- Ties a side rail to a cross member at each corner of a small router's frame, and keeps the corner square.
- Datum: the point on the flush outer end faces where the rail's centre line crosses the upper slot of the cross member.
- Cross member: its slot runs inward from the datum and takes M5 slot nuts anywhere.
- Rail: 20 mm wide, standing on the cross member 10 mm above the datum. Its end has M5 threads 20 and 40 mm above the datum.
- The same part must serve left and right corners.
- Load: 50 N sideways at the rail's top, 90 mm above the datum.
- Room: 10 mm outward from the datum to the frame's side, and 30 mm down to the bench.
- Yearly need: 2,000.

The side load makes 50 x 90 = 4,500 N mm at the corner. A flat gusset across both end faces takes this in its own plane, where it is stiffest.

I laser-cut it from 4 mm 6061-T6. The outline is 60 x 60 mm with one corner cut off at 45 degrees, so each arm ends 20 mm wide, as wide as the rail. The full triangle between the arms keeps the angle.

Five 5.5 mm holes lie on a 20 mm grid: two over the rail's threads and three along the cross member's slot. The outer two of those three stand 40 mm apart, so the moment loads them with 4,500 / 40 = 113 N. The rail's two stand only 20 mm apart and carry more: the upper one takes 50 x (90 - 20) / 20 = 175 N, still little for M5.

The plate is symmetrical about its diagonal and has no countersinks, so turning it over makes the other hand.

CAD program (OpenSCAD, mm):

```openscad
// Corner plate.

$fn = 96;

CELL = 20;
M5_CLEAR = 5.5;
CORNER_T = 4;
CORNER_R = 1.5;
CORNER_HOLES = [[0, 2 * CELL], [0, CELL], [0, 0], [CELL, 0], [2 * CELL, 0]];

low = -CELL / 2;
high = 2.5 * CELL;
eps = 0.01;

module outline() {
    offset(r = CORNER_R)
        offset(delta = -CORNER_R)
            polygon([[low, low], [high, low], [high, -low], [-low, high], [low, high]]);
}

module plate() {
    difference() {
        linear_extrude(height = CORNER_T)
            outline();
        for (p = CORNER_HOLES)
            translate([p[0], p[1], -eps])
                cylinder(d = M5_CLEAR, h = CORNER_T + 2 * eps);
    }
}

plate();
```
